- Closes the service window in the side of a robot's tub, through which the drive chains are fitted. IP65, stones and hosing.
- Datum: centre of the window, which is 332 mm long and 90 mm high with 8 mm corners.
- Eight M5 nuts in the tub wall: at 59 and 177 mm either side, 56 mm above and below.
- A foam gasket, 21 mm wide round the window, lies between. Metal limiters at the screws hold it at 2 mm.
- The wheels' tyres run 11 mm outside the tub wall and overlap the ends of the cover. Nothing may reach them, screw heads included.
- 50 a year.

The tyres settle this part's thickness. The gasket takes 2 mm of the 11 mm gap and a button-head M5 screw 2.75 mm. With a 3 mm plate the stack stands 7.75 mm out, which leaves more than 3 mm to the rubber. A rim folded outward would use up that gap at the ends, so the cover stays flat.

It is laser-cut from aluminium 5052-H32, which stands wet and dirt. The outline is 374 x 132 mm with 8 mm corners, so it backs the gasket over its full width. The eight holes are 5.5 mm, and the screws pull down on the limiters. The plate is therefore not bowed by tightening, and at most 118 mm of it has to press the foam between screws.

The part in build123d (millimetres):

```python
"""Side cover."""

from build123d import *

TUB_T = 3
WINDOW = (332, 90)
WINDOW_GRID = (4, 2)
COVER_LAP, COVER_SCREW_LINE, COVER_R = 21, 11, 8  # the cover's edge and its line of screws, outward from the window's edge; radius of the corners
CLEAR = {2: 2.4, 3: 3.4, 4: 4.5, 5: 5.5, 6: 6.6, 8: 9}
DOWN = (Align.CENTER, Align.CENTER, Align.MAX)


def round_opening(size, counts):
    """The screws of a cover, evenly spaced round its opening."""
    steps = [[round((length + 2 * COVER_SCREW_LINE) * (k / (count - 1) - 0.5)) for k in range(count)] for length, count in zip(size, counts)]
    return [(x, y) for x in steps[0] for y in steps[1] if abs(x) > size[0] / 2 or abs(y) > size[1] / 2]


def holes(plane, points, diameter, depth):
    """Holes that enter the piece in hand at the plane."""
    with Locations(*[plane * Pos(*p) for p in points]):
        Cylinder(diameter / 2, depth, align=DOWN, mode=Mode.SUBTRACT)


def level(z):
    return Plane.XY.offset(z)


COVER_SCREWS = round_opening(WINDOW, WINDOW_GRID)


def cover_blank(opening, thickness):
    with BuildSketch() as sketch:
        RectangleRounded(*[length + 2 * COVER_LAP for length in opening], COVER_R)
    extrude(sketch.sketch, thickness)


opening = WINDOW
screws = COVER_SCREWS

with BuildPart() as part:
    cover_blank(opening, TUB_T)
    holes(level(TUB_T), screws, CLEAR[5], TUB_T)

result = part.part
```
